- A member of the trusses that hold a robot's rear wheels. It links the axle's surroundings to the top rail.
- Datum: axle centre. Its upper end meets the flat underside of a 20 mm wide top rail, 377 mm above and 297 mm ahead.
- Its lower end lands on the upper face of a 20 mm wide lower rail. That face passes 66 mm above a point 52 mm ahead of the axle, and rises rearward at 11.8°.
- A 6 mm steel axle plate is joined flat to its side face, up to about 120 mm from the axle.
- Loads at the axle plate: 1.24 kN upward in a landing, 0.37 kN sideways in a spot turn, and 100 N m of motor reaction in the truss's plane.
- Mud and water; 800 a year.

I point the tube's centre line straight at the axle, so most of the wheel's load runs along it. That puts it at 51.8° to the ground and 396 mm long.

To be safe I let it take everything alone. A 20 mm square tube with a 1.5 mm wall has 108 mm² and about 607 mm³:

- motor reaction: 100 N m / 607 = 165 MPa
- side load: 370 N × 84 mm from axle to foot = 31 N m, 51 MPa
- landing, across the tube: 1,240 N × cos 51.8° × 84 mm = 64 N m, 106 MPa
- landing, along it: 1,240 × sin 51.8° / 108 = 9 MPa

That adds up to 331 MPa, within S355's 355. A 1 mm wall would reach about 465 and yield.

Both ends are plain saw mitres in one plane, 38.2° off square at the top and 26.4° at the foot, so each sits flat on its rail for welding. The square side gives the axle plate a flat seat.

CAD program (build123d, mm):

```python
"""Rear diagonal, laid along x: the origin is the middle of its foot, the axle centre is at x = -84, and y looks up and rearward."""

import math
from collections import namedtuple
from build123d import *

HALF_LENGTH = 1000
CLEARANCE, END_BOTTOM, FRAME_TOP = 300, 475, 722
TUBE = 20
WALL, AXLE_WALL = 1.0, 1.5  # tube walls; the thicker one round the axles, hinges and locks
UNDER_TOP = FRAME_TOP - TUBE
SILL_Z = CLEARANCE + TUBE / 2
END_INSIDE = HALF_LENGTH - TUBE
END_Z = END_BOTTOM + TUBE / 2
REAR = -1
FRONT = 1
AXLE_X = {REAR: -535, FRONT: 610}
KINK_X = {REAR: -145, FRONT: 330}  # where the lower rail starts to rise
DIAGONAL_X = {REAR: -238, FRONT: 363}  # top of the diagonal, which aims at the axle
TYRE_R = 325
X, Y, Z = Vector(1, 0, 0), Vector(0, 1, 0), Vector(0, 0, 1)
ON = (Align.CENTER, Align.CENTER, Align.MIN)


def frame(origin, z_dir, x_dir=None):
    return Location(Plane(origin=origin, z_dir=z_dir, x_dir=x_dir))


Tube = namedtuple("Tube", "length size wall start end holes place")
HOLE_WAYS = {"top": (-Y, 0.5), "under": (Y, 0.5), "through": (-Y, 1), "across": (-Z, 1)}
TUBE_CORNER = 2


def member(a, b, across, start=None, end=None, size=TUBE, wall=WALL, holes=()):
    """The tube whose centre line runs from a to b, cut to the faces with the normals start and end."""
    a, b = Vector(a), Vector(b)
    plane = Plane(origin=a, x_dir=b - a, z_dir=across)

    def cut(normal):
        normal = normal or plane.x_dir
        return tuple(math.degrees(math.atan(-normal.dot(way) / normal.dot(plane.x_dir))) for way in (plane.y_dir, plane.z_dir))

    return Tube((b - a).length, size, wall, cut(start), cut(end), tuple(holes), Location(plane))


def rise(end):
    """Direction of the lower rail from its kink to the end frame, and its upward normal."""
    way = Vector(end * END_INSIDE - KINK_X[end], 0, END_Z - SILL_Z).normalized()
    return way, Vector(-end * way.Z, 0, abs(way.X))


def on_rail(end, x):
    way = rise(end)[0]
    return Vector(KINK_X[end], 0, SILL_Z) + way * ((x - KINK_X[end]) / way.X)


def down_to_rail(end, top, toward):
    """A tube from under the top rail, along toward, to the upper face of the rising lower rail."""
    up = rise(end)[1]
    foot = top + toward * ((on_rail(end, 0) + up * TUBE / 2 - top).dot(up) / toward.dot(up))
    return dict(a=foot, b=top, across=-Y, start=up, end=Z)


DIAGONAL = {end: member(**down_to_rail(end, Vector(DIAGONAL_X[end], 0, UNDER_TOP), Vector(AXLE_X[end] - DIAGONAL_X[end], 0, TYRE_R - UNDER_TOP)), wall=AXLE_WALL)
            for end in (REAR, FRONT)}
t = DIAGONAL[REAR]

with BuildPart() as part:
    with BuildSketch(Plane.YZ.offset(-2 * t.size)):
        RectangleRounded(t.size, t.size, TUBE_CORNER)
        RectangleRounded(t.size - 2 * t.wall, t.size - 2 * t.wall, TUBE_CORNER - t.wall, mode=Mode.SUBTRACT)
    extrude(amount=t.length + 4 * t.size)
    for x, angles, keep in ((0, t.start, Keep.TOP), (t.length, t.end, Keep.BOTTOM)):
        split(bisect_by=Plane((x, 0, 0), z_dir=(1, *(-math.tan(math.radians(a)) for a in angles))), keep=keep)
    for x, d, kind in t.holes:
        way, share = HOLE_WAYS[kind]
        with Locations(frame(X * x - way * t.size / 2, way)):
            Cylinder(d / 2, share * t.size, align=ON, mode=Mode.SUBTRACT)

result = part.part
```
